- Work surface and front cover of a bench microplate washer; it also catches spills.
- Datum in mm: x from the case's middle, y from its front, z from the bench.
- Screwed from below through ledges at z 76, at x ±155, y 42 and 166. Side panels inside it: outer faces at x ±167.2 at z 76, leaning inward 1.5°. Behind the ledges, from y 180 to 189, the panels end at z 68.
- The hood stands on it at z 89, front wall at y 182.
- A plate carrier sweeps x ±157, y 17 to 180, underside z 91. Its tongue crosses the rear edge at that height; its guide begins at y 194.
- A loose trough, 39 × 123 under its rim and 11 deep, hangs at x −32, y 102.
- A cover stands in it on two tabs, 8 × 2, at x −156 and −17, y 8 to 10.
- Leaks of 150 ml/min leave by a 12 bore tube at x −4, y 102.
- A hand leans on it with 100 N.
- 1,500 a year.

A large shell with pockets, a drain and bosses, 1,500 times a year, is a moulding. PC-ABS V0 is tough and flame retardant. Walls are 3 mm, and the outer walls lean 1.5° so that the shell draws straight off.

The top is a basin 2 mm deep. The trough's pocket has 0.4 mm of play a side and runs into a sump 32 mm square, whose floor lies 2 mm lower, so both drain. A 13 mm spout stretches the tube. At 150 ml/min water stands about 1.4 mm deep round its 9 mm bore.

A 1.2 mm kerb on the rear edge keeps liquid from the guide and leaves 0.8 mm under the tongue. That edge is free across the case, so a 2.2 mm rib stiffens it, down to z 61 in the middle and rising to about z 71 at its ends. Four bosses reach the ledges. How far the deck gives under 100 N is to be tested.

CAD program (CadQuery, mm):

```python
"""Deck."""

import math
import cadquery as cq

CASE_W, CASE_D, SKIRT_Z = 345, 385, 6
WALL, DRAFT, CORNER_R, EDGE_R = 3, 1.5, 14, 4
LEAN = math.tan(math.radians(DRAFT))
DECK_Z, DECK_END, SEAM_Y = 89, 190, 228
DECK_CUT_Y, DECK_CUT_Z = 49, 56
BASIN_X, BASIN_Y, BASIN_DEPTH = (-158, 160), (26, 174), 2
BASIN_Z = DECK_Z - BASIN_DEPTH
DECK_BOSSES = [(x, y) for x in (-155, 155) for y in (42, 166)]
DECK_RIB_T, DECK_RIB_Z, DECK_RIB_END_Z = 2.2, 61, 70  # it carries the open rear edge
KERB_H, KERB_HALF = 1.2, 164  # on that edge, under the carrier's tongue
SUMP_AT, SUMP_W, SUMP_DEPTH, SPOUT_D, SPOUT_BORE, SPOUT_L = (-4, 102), 32, 14, 13, 9, 12
SUMP_Z = BASIN_Z - SUMP_DEPTH
HOOD_Y, HOOD_R = 182, 11
LEDGE_Z = 76
HEAD_X = -32
TROUGH_Y, TROUGH_W, TROUGH_L, TROUGH_DEPTH, TROUGH_RIM, TROUGH_WALL, TROUGH_DRAFT = 102, 44, 128, 12, 4, 1.5, 4
COVER_Y = (8, HOOD_Y - 0.5)
COVER_WALL = 2
COVER_TABS = (-156, -17)
TAB_W = 8
TAB_PLAY = 0.4


def half_width(z):
    """Half the width of the case at that height."""
    return CASE_W / 2 - (z - SKIRT_Z) * LEAN


def case_prism(front, rear, z0, z1, inset, radius):
    """The plan of the case from its front back, drawn up with draft; inset gives the inside of the wall."""
    y0 = front + inset
    return (
        cq.Workplane("XY", origin=(0, (y0 + rear) / 2, z0))
        .rect(2 * (half_width(z0) - inset), rear - y0)
        .extrude(z1 - z0, taper=DRAFT)
        .edges("not #Z")
        .fillet(radius - inset)
    )


def tub(x0, x1, y0, y1, top, depth, radius, slope, floor_r=0):
    """A block that narrows downward: a hollow, a rib or a tab."""
    profile = cq.Sketch().rect(x1 - x0, y1 - y0)
    if radius:
        profile = profile.vertices().fillet(radius)
    plane = cq.Plane(origin=((x0 + x1) / 2, (y0 + y1) / 2, top), xDir=(1, 0, 0), normal=(0, 0, -1))
    hollow = cq.Workplane(plane).placeSketch(profile).extrude(depth, taper=slope)
    if floor_r:
        hollow = hollow.faces("<Z").edges().fillet(floor_r)
    return hollow


def trough_body(grow, top, depth):
    """The outside of the trough under its rim, grown all round."""
    w, l = TROUGH_W / 2 - TROUGH_RIM + TROUGH_WALL + grow, TROUGH_L / 2 - TROUGH_RIM + TROUGH_WALL + grow
    return tub(-w, w, -l, l, top, depth, 6 + grow, TROUGH_DRAFT, 3 + grow)


def deck_body(inset=0):
    """The outside of the deck, over the whole case, as a solid; or with inset the room under it."""
    body = case_prism(0, CASE_D, SKIRT_Z, DECK_Z - inset, inset, CORNER_R)
    body = body.faces(">Z").edges().fillet(EDGE_R + 1 - inset)
    if not inset:  # the seat of the hood
        body = body.union(case_prism(HOOD_Y - 10 * LEAN, SEAM_Y + 30, DECK_Z - 10, DECK_Z, 0, HOOD_R))
    grow = inset * (math.sqrt(2) - 1)
    half = SUMP_W / 2 + inset
    body = (
        body
        .cut(tub(BASIN_X[0] - grow, BASIN_X[1] + grow, BASIN_Y[0] - grow, BASIN_Y[1] + grow, DECK_Z - inset, BASIN_DEPTH, 12 + grow, 45))
        .cut(trough_body(0.4 + inset, BASIN_Z, TROUGH_DEPTH + inset).translate((HEAD_X, TROUGH_Y, 0)))
        .cut(tub(-half, half, -half, half, BASIN_Z, SUMP_DEPTH + inset, 5 + inset, TROUGH_DRAFT, 1.5 + inset).translate((*SUMP_AT, 0)))
    )
    if not inset:
        kerb = (
            cq.Workplane("XY", origin=(0, DECK_END - 0.5 - DECK_RIB_T / 2, DECK_Z))
            .placeSketch(cq.Sketch().rect(2 * KERB_HALF, DECK_RIB_T).vertices().fillet(1))
            .extrude(KERB_H, taper=10)
        )
        body = body.union(kerb)
    return body


def cover_tab(x, grow=0):
    """A tab under the aerosol cover's front wall; grown, its slot in the deck."""
    return tub(x - TAB_W / 2 - grow, x + TAB_W / 2 + grow, COVER_Y[0] - grow, COVER_Y[0] + COVER_WALL + grow, DECK_Z, WALL + 1, 0, 1.5)


def deck_rib():
    """Deep in the middle; its ends clear the side panels."""
    top, rear, w = DECK_Z - WALL + 0.5, DECK_END - 1, CASE_W / 2
    belly = [(-w, top), (-w, DECK_RIB_END_Z + 2), (-w / 2, DECK_RIB_Z), (w / 2, DECK_RIB_Z), (w, DECK_RIB_END_Z + 2), (w, top)]
    return (
        tub(-w, w, rear - DECK_RIB_T, rear, top, top - DECK_RIB_Z, 0, 0.5)
        .intersect(cq.Workplane("XZ").polyline(belly).close().extrude(-CASE_D))
        .intersect(case_prism(0, CASE_D, SKIRT_Z, DECK_Z, WALL / 2, CORNER_R))
    )


deck = deck_body().cut(deck_body(WALL))

reveal = [(DECK_CUT_Y - 1, 0), (DECK_CUT_Y + 1, DECK_CUT_Z), (SEAM_Y - 1.5, DECK_CUT_Z), (SEAM_Y - 1, DECK_Z + 1), (2 * CASE_D, DECK_Z + 1), (2 * CASE_D, 0)]
deck = deck.cut(
    cq.Workplane("YZ", origin=(-CASE_W, 0, 0))
    .polyline(reveal)
    .close()
    .extrude(2 * CASE_W)
    .edges("|X")
    .edges(cq.selectors.BoxSelector((-1, DECK_CUT_Y, DECK_CUT_Z - 1), (1, SEAM_Y, DECK_CUT_Z + 1)))
    .fillet(12)
)

low, high = LEDGE_Z, DECK_Z + 1
well = [(WALL - half_width(low), low), (half_width(low) - WALL, low), (half_width(high) - WALL - 0.02, high), (WALL + 0.02 - half_width(high), high)]
deck = deck.cut(cq.Workplane("XZ", origin=(0, DECK_END, 0)).polyline(well).close().extrude(-CASE_D))

for x, y in DECK_BOSSES:
    deck = deck.union(cq.Solid.makeCone(3.2, 3.45, DECK_Z - WALL - LEDGE_Z + 0.5, cq.Vector(x, y, LEDGE_Z)))
    deck = deck.cut(cq.Solid.makeCone(1.2, 1.1, 9.3, cq.Vector(x, y, LEDGE_Z)))

for x in COVER_TABS:
    deck = deck.cut(cover_tab(x, TAB_PLAY))

deck = deck.union(deck_rib())

spout_end = cq.Vector(*SUMP_AT, SUMP_Z - WALL - SPOUT_L)
deck = deck.union(cq.Solid.makeCone(SPOUT_D / 2 - 0.2, SPOUT_D / 2 + 0.1, SPOUT_L, spout_end))
deck = deck.cut(cq.Solid.makeCone(SPOUT_BORE / 2 - 0.15, SPOUT_BORE / 2 + 0.15, WALL + SPOUT_L, spout_end))

result = deck
```
